Background: a thin plastic cover closes off a gear drive on a medical stand. Four screws hold it, and each needs a support so that tightening doesn't pull the cover inward.

Requirements:
- The cover's inner face must stand 40 mm from the steel sheet behind it.
- An M5 screw passes through cover, support and sheet.
- Clamping force up to 1 kN. The cover is 3 mm ABS.
- The nearest gear teeth turn 34 mm from a screw's axis.
- The cover comes off at service, perhaps once a year, and its supports come with it, glued to its inner face.
- Dry indoor air.
- Quantity: 800 a year.

This is a distance piece in compression, so a plain sleeve is enough. The glue only has to hold it while the screw is out. It is sawn from 6061 aluminium tube, 12 mm outside and 6 mm inside, and needs only square ends and deburring.

The length is 40 mm, straight from the gap. The 6 mm bore leaves an M5 screw 0.5 mm all round.

The wall is set by the ABS, not by the aluminium. The end face has π/4 x (12² - 6²) = 85 mm², so 1 kN presses on the cover with 12 MPa, which ABS bears. The sleeve's 6 mm radius stays 28 mm clear of the gear teeth.

CAD program (OpenSCAD, mm):

```openscad
// Guard spacer.

$fn = 96;

SKIN = 3;
SPACER_D = 12;
SPACER_WALL = 3;
GUARD_DEPTH = 43;
eps = 0.01;

length = GUARD_DEPTH - SKIN;

module ring(inner, outer, z0, z1) {
    translate([0, 0, z0])
        difference() {
            cylinder(d = outer, h = z1 - z0);
            translate([0, 0, -eps])
                cylinder(d = inner, h = z1 - z0 + 2 * eps);
        }
}

ring(SPACER_D - 2 * SPACER_WALL, SPACER_D, 0, length);
```
